Plastic filament is melted in this part, between a steel feed tube above and a nozzle below. 5,000 a year. Datum: the nozzle's axis.

- Tube and nozzle both have M6 x 1 threads and must press on each other inside the part, as the only seal. The nozzle has 5 mm of thread, and its hexagon must not touch the part.
- Heater: a cartridge 6 mm across and 16 to 22 long, 40 W, replaceable by the user.
- Thermistor: 2 mm across, 4.2 long, with two thin leads; also replaceable.
- Working temperature: 245 °C.
- A heat sink begins 15.7 mm above the underside, and needs free air below it.
- The nozzle's tip, 8.5 mm below the underside, may be knocked sideways with 50 N.

Temperature has to be even and the sensor honest, so everything sits close together in one piece of 6061 aluminium, 20 x 20 x 10 mm, milled from flat bar. One M6 thread runs right through. The nozzle takes 4.5 mm of it, which keeps its hexagon 0.5 mm clear, and the tube takes the other 5.5.

The heater's bore crosses 7.5 mm behind the axis, leaving 1.5 mm of wall to the thread. It is reamed, because a loose cartridge burns out. An M3 set screw from behind presses on the cartridge's middle through 3.5 mm of wall.

The thermistor's hole, 2.1 mm by 4.5 deep, enters from the left beside the feed tube's thread. An M3 hole 3.4 mm below it takes a screw whose washer covers half the mouth: the bead stays in, and the leads come out through the other half.

The model, in CadQuery:

```python
"""Heater block."""

import cadquery as cq

THREAD_D = 6
BLOCK_W, BLOCK_D, BLOCK_H, BLOCK_FRONT = 20, 20, 10, -6
BLOCK_REAR = BLOCK_FRONT + BLOCK_D
HEATER_D, HEATER_Y, HEATER_Z = 6, 7.5, 4.5  # H7 for the printer's cartridge heater, 6 x 16 to 22
SENSOR_D, SENSOR_DEPTH, SENSOR_Y, SENSOR_Z = 2.1, 4.5, 0.5, 7  # for a 2 x 4.2 thermistor
SENSOR_SCREW_Z, SENSOR_TAP, SENSOR_DRILL = 3.6, 5, 5.75  # its washer shuts the bead in and leaves the leads half the mouth

result = (
    cq.Workplane("XY", origin=(0, BLOCK_FRONT, 0))
    .box(BLOCK_W, BLOCK_D, BLOCK_H, centered=(True, False, False))
    .faces(">Z").workplane(origin=(0, 0, 0))
    .hole(THREAD_D)
    .faces(">X").workplane(origin=(0, HEATER_Y, HEATER_Z))
    .hole(HEATER_D)
    .faces(">Y").workplane(origin=(0, 0, HEATER_Z))
    .hole(3, BLOCK_REAR - HEATER_Y)  # M3 for the heater's set screw
    .faces("<X").workplane(origin=(0, SENSOR_Y, SENSOR_Z))
    .hole(SENSOR_D, SENSOR_DEPTH)
    .faces("<X").workplane(origin=(0, SENSOR_Y, SENSOR_SCREW_Z))
    .cboreHole(2.5, 3, SENSOR_TAP, SENSOR_DRILL)  # M3 for the sensor's screw
)
```
